A vacuum gripper hangs its two suction chambers from a robot's stem by this part. Origin: the stem's axis; x runs along the chambers.

- Stem: 63 mm flange on top, with a 31.5 mm pilot 4 mm long, and four M6 threads at (±23.5, ±8.6). Their screws come from below, between the chambers.
- Chambers: 346 × 135 mm each, centred at y = ±83, below. M5 threads at x = ±95, y = ±58 and ±108.
- Hose fittings, 17 mm across, stand on the chambers at x = ±150, y = ±83. The two at x = 150 are elbows, whose mouths reach in to x = 123.
- Ejector, 0.55 kg, on top: two M4 screws at (-84, -83) and (34, -83).
- Load: a 30 kg carton, 294 N, at worst all on one chamber.
- The arm carries this weight too, so keep it low. 300 a year.

All neighbours lie on two parallel planes, so I use a flat plate. Aluminium 6061 keeps it to about 1.2 kg.

The outline, 220 × 250 mm with 10 mm corners, takes in the outermost screws and stops 31 mm short of the straight hose fittings and 13 mm short of the elbows' mouths. With one chamber carrying all 294 N, the plate is pulled away from the stem's flange on that side, so it bends at the nearer two M6 screws, with 294 × (0.083 - 0.0086) = 22 N m. Only the strip under the flange surely carries this. Less the centre hole and two screw holes it is 60.6 - 26.5 - 13.2 = 21 mm wide there. At 8 mm thick that is 6 × 21 900 / (21 × 8²) = 98 MPa at most, under half of the 240 MPa at which 6061-T6 yields. The M4 threads for the ejector set the thickness: 8 mm is two diameters, so they need no nuts underneath, where a chamber lies.

The laser cuts the outline. The centre hole is then bored on the mill, because the stem's pilot locates the gripper and a laser edge is too rough for that. The screw holes are drilled in a jig.

The part in build123d (millimetres):

```python
"""Carrier."""

import math
from typing import NamedTuple
from build123d import *

PITCH = {2.5: 0.45, 3: 0.5, 4: 0.7, 5: 0.8, 6: 1, 8: 1.25, 10: 1.5, 12: 1.75, 16: 2}
CLEAR = {2.5: 2.9, 3: 3.4, 4: 4.5, 5: 5.5, 6: 6.6, 8: 9, 10: 11, 12: 13.5}  # ISO 273
SUNK_HEAD = 2.24
SINK = 0.5  # countersunk heads lie this far under the skin; this part has none


class Ring(NamedTuple):
    """Screws or dowels on a pitch circle."""
    pcd: float
    count: int
    m: float
    length: float
    first: float = 0


TOOL_SCREWS = Ring(50, 4, 6, 25, 45)
TOOL_PILOT = 31.5
CARRIER = (220, 250, 8)
CARRIER_SCREWS = [(x, y) for x in (-95, 95) for y in (-108, -58, 58, 108)]
EJECTOR = (130, 44, 66)
EJECTOR_AT = (-25, -83)
DOWN = (0, 0, -1)
ON = (Align.CENTER, Align.CENTER, Align.MIN)
UNDER = (Align.CENTER, Align.CENTER, Align.MAX)


def polar(r, angle):
    return r * math.cos(math.radians(angle)), r * math.sin(math.radians(angle))


def grid(dx, dy, centre=(0, 0)):
    return [(centre[0] + i * dx / 2, centre[1] + j * dy / 2) for i in (-1, 1) for j in (-1, 1)]


class Bore(NamedTuple):
    at: tuple
    along: tuple
    d: float
    depth: float
    through: bool = True
    tap: float = 0
    thread: float = 0
    sink: float = 0
    ream: bool = False


def clear(points, z, along, m, depth, sunk=False):
    return [Bore((*p, z), along, CLEAR[m], depth, sink=SUNK_HEAD * m * sunk) for p in points]


def tapped(points, z, along, m, thread, through=False, pitch=None):
    pitch = pitch or PITCH[m]
    return [Bore((*p, z), along, m - pitch, thread if through else thread + 3 * pitch, through, m, thread) for p in points]


def drill(holes):
    """Cuts the holes out of the piece that is being built."""
    for kind in dict.fromkeys(h[2:] for h in holes):
        d, depth, _, tap, thread, sink, _ = kind
        with Locations(*[Plane(h.at, z_dir=-Vector(h.along)) for h in holes if h[2:] == kind]):
            if depth > thread:
                Cylinder(d / 2, depth, align=UNDER, mode=Mode.SUBTRACT)
            if tap:
                Cylinder(tap / 2, thread, align=UNDER, mode=Mode.SUBTRACT)
            if sink:
                Cone(d / 2, sink / 2, (sink - d) / 2, align=UNDER, mode=Mode.SUBTRACT)
                Cylinder(sink / 2, 2 * SINK, align=ON, mode=Mode.SUBTRACT)


def stem_foot_screws():
    """They lie in the gap between the chambers."""
    return grid(*polar(TOOL_SCREWS.pcd, 20))


def ejector_spots():
    return [(EJECTOR_AT[0] + side * (EJECTOR[0] / 2 - 6), EJECTOR_AT[1]) for side in (-1, 1)]


def carrier_holes():
    t = CARRIER[2]
    return clear(stem_foot_screws(), t, DOWN, 6, t) + clear(CARRIER_SCREWS, t, DOWN, 5, t) + tapped(ejector_spots(), t, DOWN, 4, t, through=True)


with BuildPart() as part:
    with BuildSketch():
        RectangleRounded(*CARRIER[:2], 10)
        Circle(TOOL_PILOT / 2, mode=Mode.SUBTRACT)
    extrude(amount=CARRIER[2])
    drill(carrier_holes())

result = part.part
```
